- Seals the lid of a traction battery under a rail car to IP65, against dust and water jets, under vibration.
- Lower face: a flat steel rim, 1,800 x 1,120 mm outside and 40 wide.
- Upper face: a 3 mm aluminium lid, 1,796 x 1,116.
- 38 screws on a 1,760 x 1,080 rectangle, 147 to 154 mm apart. At each, a metal ring 12 across and 2.8 high sets the gap between rim and lid.
- The lid comes off for service, and it is thin enough to bow between screws.
- 12 a year, so no cutting die.

A 3 mm lid with screws 150 mm apart cannot press hard on a seal, so it must be soft: closed-cell foam. I take 4 mm sheet. The rings hold the gap at 2.8, which squeezes it by 30 % whatever torque the screws get, and leaves some spring to follow the lid where it bows.

It is one laser-cut frame, 1,796 x 1,116 outside to match the lid, with a 1,720 x 1,040 opening in line with the rim's. One piece has no corner joints to leak. The band is 38 wide. Each screw has a 13 mm hole, which drops over the 12 mm ring and leaves 13.5 of foam on the battery's side and 11.5 outside. The seal therefore runs unbroken inside the screws. The opening's corners are rounded to 10 so that the foam doesn't tear there when it is handled.

CAD program (CadQuery, mm):

```python
"""Battery gasket."""

import cadquery as cq

PACK_W = 1800
PACK_L = 1120
RIM_FACE = 40
FOAM_T = 4


def border(w, h, across, along):
    """Points round a rectangle, so many on each side."""
    xs, ys = ([size * (k / (n - 1) - 0.5) for k in range(n)] for size, n in ((w, across), (h, along)))
    return [(x, y) for x in xs for y in ys if x in (xs[0], xs[-1]) or y in (ys[0], ys[-1])]


LID_SCREWS = border(PACK_W - RIM_FACE, PACK_L - RIM_FACE, 13, 8)

hole = 13
inset = 2

opening = (
    cq.Workplane("XY")
    .rect(PACK_W - 2 * RIM_FACE, PACK_L - 2 * RIM_FACE)
    .extrude(FOAM_T)
    .edges("|Z")
    .fillet(10)
)

gasket = (
    cq.Workplane("XY")
    .rect(PACK_W - 2 * inset, PACK_L - 2 * inset)
    .pushPoints(LID_SCREWS)
    .circle(hole / 2)
    .extrude(FOAM_T)
    .cut(opening)
)

result = gasket
```
